Under a cargo drone's battery box three water bottles hang side by side, held up by one strap that passes beneath them all. Design what they are pressed against.

The box's underside is flat. Measured down from it, the outer bottles' axes are at 70 mm, 81 mm to each side of the middle, and the middle bottle's axis is at 85 mm. The bottles run fore and aft, 80 mm in diameter and 290 mm long. The strap is drawn to 80 N.

There is room for 166 mm fore and aft, up to a battery strap that crosses the underside, and for 228 mm across, between two rows of rivet heads. The bottles must not roll or rattle, and their thin walls must not be dented. Other loads of up to 8 kg will be strapped on as well. Rain, sun and mud are normal. 600 a year.

Thin-walled bottles want a soft, broad support that also stops them rolling. A single foam block, moulded in a closed mould with a flat lid, gives both at little weight. Its flat top, 142 × 224 mm, is bonded to the box and clears the strap and the rivet heads.

Each bottle lies in a vee whose sides slope at 30°. It touches along two lines 20 mm either side of its crown, so a push straight up centres it, and a slightly different diameter still seats. A round trough would fit one size only.

Only the middle bottle is sure to lie centred. The strap turns up round the outer two and pulls them inward about as hard as upward, at some 45°, and sides of 30° centre a bottle only against a push within 30° of the vertical. Where the foam's grip doesn't hold them, they shift inward through the 2.4 mm gap and lean on the middle bottle. There the tight strap still keeps them from rolling and rattling.

The block is 38 mm deep at the outer bottles. A keel 62 mm wide goes 15 mm deeper and carries the middle vee down to the lower bottle. Supporting only 142 mm of the 290 mm length saves foam and leaves the bottle ends free. The sides taper by 2° so that the block leaves the mould.

CAD program (CadQuery, mm):

```python
"""Cargo cradle. A foam block with a vee for each load; its top lies on z = 0, the box's underside.
BOX_BOTTOM and BOTTLE_Z count from the plane of the drone's arms, 203 higher."""

import math
import cadquery as cq

BOX_BOTTOM = -203
CRADLE = (142, 224)
CRADLE_DEPTH = 38
CRADLE_KEEL = 62
BOTTLE_R = 40
BOTTLE_PITCH = 81
BOTTLE_Z = -273
BOTTLE_DROP = 15


def cos(angle):
    return math.cos(math.radians(angle))


def tan(angle):
    return math.tan(math.radians(angle))


BOTTLE_AXES = [(-BOTTLE_PITCH, BOTTLE_Z), (0, BOTTLE_Z - BOTTLE_DROP), (BOTTLE_PITCH, BOTTLE_Z)]

cradle = (
    cq.Workplane("XY")
    .placeSketch(cq.Sketch().rect(*CRADLE).vertices().fillet(6))
    .extrude(-CRADLE_DEPTH, taper=2)
)
keel = (  # keel for the middle vee
    cq.Workplane("XY")
    .workplane(offset=-CRADLE_DEPTH)
    .placeSketch(cq.Sketch().rect(CRADLE[0] - 4, CRADLE_KEEL).vertices().fillet(4))
    .extrude(-BOTTLE_DROP, taper=2)
)
cradle = cradle.union(keel)
for y, z in BOTTLE_AXES:
    apex = z + BOTTLE_R / cos(30) - BOX_BOTTOM
    vee = (
        cq.Workplane("YZ")
        .polyline([(y, apex), (y - 30, apex - 30 * tan(30)), (y + 30, apex - 30 * tan(30))])
        .close()
        .extrude(CRADLE[0], both=True)
    )
    cradle = cradle.cut(vee)

result = cradle
```
